- Leads bellows air at 1 kPa through a valve to a small whistle, and carries the whistle's rear end.
- Datum: top of the base plate, under the whistle's axis, at the tube's rear end; x right, y rearward, z up, in mm.
- Tube: bore 6.5, axis at z 13.7, slips off forward. Its mouth starts at y -5, underneath; the jet fills the lowest 0.2 of the bore.
- Valve: stem 1.0 along y at z 7.8; its 3.4 disc seats from behind at y 4.5. A 4.02 plug closes the chamber at y 12.
- Bellows wall at x -6: 2 mm air hole at y 7.5, z 7.8. M1.6 screws pass along x at y 9.9, z 12.7 and y 5.9, z 2.5.
- Plate: 2 mm dowels at (2.8, 10.3) and (-3.8, 2.1), M1.6 screws at (0, 2.5) and (0, 9.3), standing up 2.5.
- Stay below the tube: 3.0 spigot, 1.0 long, z 3.4.
- 36 a year.

Every joint in the air path can leak, so block and fipple are one piece of milled brass. The body is 10.6 x 12 x 18.2 mm, and the fipple stands 5 mm out of it, 6.46 mm across for a slip fit in the tube. A flat along its first 3.2 mm leaves the 0.2 mm windway. The last 1.8 mm stays round and seals with grease.

From behind, a 4 mm chamber ends at the seat, followed by a 2.2 mm port and a 1.05 mm guide for the stem. A 1.25 mm riser, drilled from below, crosses the port. It is the core of the front screw's thread, so that screw, set with thread sealant, also plugs it. From the riser a 0.9 mm feed slants down at 35 degrees to the windway. Its 0.64 mm² is twice the windway's 0.30, so the jet sets the flow.

One dowel has a round seat. The other has a slot with 0.15 mm to spare each way, so both always enter.

The model, in build123d:

```python
"""Valve block. Air comes in from the left, passes the valve's seat, climbs the riser and comes down a slanted feed to the windway, a flat under the fipple.
The whistle's tube slips over the fipple and seals on the greased round land behind the flat.
The axes run as in the brief, but the origin is the whole box's: the brief's datum lies here at (-13.8, 6.5, 13.8)."""

from math import acos, atan2, cos, degrees, dist, radians, sin
from build123d import *

PLAY = 0.04
FREE_2 = 2.03
SCREW = 1.6
SCREW_CLEAR = 1.8
PITCH = {1.6: 0.35, 2: 0.4, 2.5: 0.45, 3: 0.5}
DOWEL_DEPTH = 3.2
DOWEL_SLIP = 0.15  # each way, of the second dowel of a pair in its slot
LOW_TOP = 13.8
WHISTLE_X = -13.8
WHISTLE_Z = 27.5
VALVE_Z = 21.6
TIE_Z = 17.2
WHISTLE_BORE = 6.5
FIPPLE_Y = 1.5
LAND_Y = 4.7
WINDWAY = 0.2
FEED_D = 0.9
FEED_Y = 3.8
FEED_SLOPE = 35
CHEST_X, CHEST_Y, CHEST_TOP, RISER_Y, VALVE_SEAT_Y, SUPPLY_Y = -9.2, (6.5, 18.5), 32.0, 9.0, 11.0, 14.0
CHEST_SCREWS, BELLOWS_SCREWS = [(WHISTLE_X, RISER_Y), (WHISTLE_X, 15.8)], [(16.4, 26.5), (12.4, 16.3)]
CHEST_DOWELS = [(-11.0, 16.8), (-17.6, 8.6)]
WALL_X = (-22.8, -19.8)
X, Y, Z = Vector(1, 0, 0), Vector(0, 1, 0), Vector(0, 0, 1)


def polar(r, angle, about=(0, 0)):
    return about[0] + r * cos(radians(angle)), about[1] + r * sin(radians(angle))


def bearing(a, b):
    return degrees(atan2(b[1] - a[1], b[0] - a[0]))


WINDWAY_Z = WHISTLE_Z - WHISTLE_BORE / 2 + WINDWAY


def level(z):
    return Plane.XY.offset(z)


def front(y):
    """Sketch plane with x to the right and z up; it extrudes along -y."""
    return Plane.XZ.offset(-y)


def outline(plane, *points, corner=0):
    """A closed outline; a third value on a point is the radius of the arc that leads to it."""
    with BuildSketch(plane) as sketch:
        with BuildLine():
            for a, b in zip(points, points[1:] + points[:1]):
                if len(b) > 2:
                    RadiusArc(a[:2], b[:2], b[2])
                elif dist(a[:2], b) > 1e-6:
                    Line(a[:2], b)
        make_face()
        if corner:
            fillet(sketch.vertices(), corner)
    return sketch.sketch


def patch(plane, x, y, corner=0):
    return outline(plane, (x[0], y[0]), (x[1], y[0]), (x[1], y[1]), (x[0], y[1]), corner=corner)


def strap(plane, *runs):
    """A slot's outline: each run is a chain of (x, y, width), joined by tangents."""
    with BuildSketch(plane) as sketch:
        for x, y, width in dict.fromkeys(knot for run in runs for knot in run):
            with Locations((x, y)):
                Circle(width / 2)
        for a, b in (pair for run in runs for pair in zip(run, run[1:])):
            way, spread = bearing(a, b), degrees(acos((a[2] - b[2]) / 2 / dist(a[:2], b[:2])))
            Polygon(polar(a[2] / 2, way - spread, a), polar(b[2] / 2, way - spread, b), polar(b[2] / 2, way + spread, b), polar(a[2] / 2, way + spread, a), align=None)
    return sketch.sketch


def peg(d, at, along, length, mode=Mode.ADD):
    add(Solid.make_cylinder(d / 2, length, Plane(at, z_dir=along)), mode=mode)


def bore(d, at, along, depth):
    peg(d, at, along, depth, Mode.SUBTRACT)


def holes(d, points, top, depth):
    for x, y, *_ in points:
        bore(d, (x, y, top), -Z, depth)


def tap(d, at, along, depth):
    """A blind thread with its core hole running on."""
    bore(d, at, along, depth)
    bore(d - PITCH[d], at, along, depth + 2 * PITCH[d])


def slot_ends(first, second, floor=LOW_TOP + DOWEL_DEPTH):
    """The round ends of the second dowel's slot, on its floor and in line with the first dowel."""
    return [(*polar(end, bearing(first, second), second), floor) for end in (-DOWEL_SLIP, DOWEL_SLIP)]


def dowel_seats(first, second, plate=LOW_TOP, depth=DOWEL_DEPTH):
    """In a foot that stands on a plate: a reamed hole sets its place, and a slot only keeps it from turning, so both dowels always go in."""
    holes(FREE_2, [first], plate + depth, depth)
    extrude(strap(level(plate), [(x, y, FREE_2) for x, y, _ in slot_ends(first, second)]), depth, dir=Z, mode=Mode.SUBTRACT)


def on_feed(along):
    """A point of the slanted feed, measured from where it opens into the windway."""
    return WHISTLE_X, *polar(along, FEED_SLOPE, (FEED_Y, WINDWAY_Z))


FEED_L = (RISER_Y - FEED_Y) / cos(radians(FEED_SLOPE))
FEED = FEED_D, on_feed(-0.7), Vector(0, *polar(1, FEED_SLOPE)), FEED_L + 0.9

(y0, y1), x = CHEST_Y, WHISTLE_X
with BuildPart() as p:
    extrude(patch(front(y1), (WALL_X[1], CHEST_X), (LOW_TOP, CHEST_TOP)), y1 - y0)
    peg(WHISTLE_BORE - PLAY, (x, y0, WHISTLE_Z), -Y, y0 - FIPPLE_Y)
    extrude(patch(front(LAND_Y), (x - 2, x + 2), (WINDWAY_Z - 1, WINDWAY_Z)), LAND_Y - FIPPLE_Y, mode=Mode.SUBTRACT)
    bore(4, (x, y1, VALVE_Z), -Y, y1 - VALVE_SEAT_Y)
    bore(2.2, (x, y1, VALVE_Z), -Y, y1 - RISER_Y + 0.9)
    bore(1.05, (x, y1, VALVE_Z), -Y, y1 - y0)
    bore(2, (WALL_X[1], SUPPLY_Y, VALVE_Z), X, x - WALL_X[1])
    bore(SCREW - PITCH[SCREW], (x, RISER_Y, LOW_TOP), Z, on_feed(FEED_L)[2] + 0.5 - LOW_TOP)
    bore(*FEED)
    bore(3.05, (x, y0, TIE_Z), Y, 1.2)
    bore(SCREW, (*CHEST_SCREWS[0], LOW_TOP), Z, 3.2)
    tap(SCREW, (*CHEST_SCREWS[1], LOW_TOP), Z, 3.2)
    dowel_seats(*CHEST_DOWELS)
    for y, z in BELLOWS_SCREWS:
        bore(SCREW_CLEAR, (CHEST_X, y, z), -X, CHEST_X - WALL_X[1])

result = p.part
```
